- Top member of a drone's propeller hub; it holds the upper ends of both blade pivots.
- Datum: the rotor axis, with x through the pivots.
- Below it, all ending at one height:
  - two pivot sleeves, 14 mm outside, at x = ±46, each with an M10 bolt;
  - four posts, up to 14 mm across, on a 52 mm circle at 45° to x, each with an M6 screw.
- Round each sleeve a disc spring, 28 mm across, pushes up with 740 N and must be covered.
- Each blade pulls outward with an estimated 11 kN at 3,000 rpm; half of it arrives here.
- Rain, dust and farm chemicals. Yearly need: 80,000.

Everything below ends at one height, so a flat plate will do, and at this number it is stamped: pierced and blanked from 6 mm 6061-T6, tumbled and anodised.

It ties the two pivots together, so the blades' pulls largely cancel within it. The weakest section is at a pivot hole, where 33.7 × 6 mm remains: 5.5 kN / 202 mm² = 27 MPa. With its upper end held here, each bolt is no longer a cantilever.

The outline is 130 mm long and 60 mm wide at the middle, tapering toward the pivots. It reaches 19 mm past each pivot, which covers the springs, and leaves about 8 mm of metal outside the M6 holes.

Those holes are 6.6 mm, a little more than the sheet's thickness, so they can still be punched. The M10 holes are 10.2 mm. There is a 22 mm hole in the centre.

The part in CadQuery (millimetres):

```python
"""Blade plate."""

import math
import cadquery as cq


def polar(r, degrees):
    return r * math.cos(math.radians(degrees)), r * math.sin(math.radians(degrees))


def both_sides(points):
    return points + [(-x, *rest) for x, *rest in reversed(points)]


BLADE_PIVOT = 46
PROP_SCREWS = [polar(26, a) for a in (45, 135, 225, 315)]
CLAMP_OUTLINE = [(24, -30, 10), (65, -15, 14), (65, 15, 14), (24, 30, 10)]
BLADE_PLATE_T = 6

BLADE_BOLTS = [(BLADE_PIVOT, 0), (-BLADE_PIVOT, 0)]
BLADE_PLATE_HOLES = [(10.2, BLADE_BOLTS), (6.6, PROP_SCREWS), (22, [(0, 0)])]

corners = both_sides(CLAMP_OUTLINE)  # (x, y, corner radius)

plate = (
    cq.Workplane("XY")
    .polyline([(x, y) for x, y, _ in corners])
    .close()
    .extrude(BLADE_PLATE_T)
)
for x, y, radius in corners:
    corner = cq.selectors.NearestToPointSelector((x, y, BLADE_PLATE_T / 2))
    plate = plate.edges(corner).fillet(radius)

for d, spots in BLADE_PLATE_HOLES:
    plate = (
        plate.faces(">Z")
        .workplane(origin=(0, 0, BLADE_PLATE_T))
        .pushPoints(spots)
        .hole(d)
    )

result = plate
```
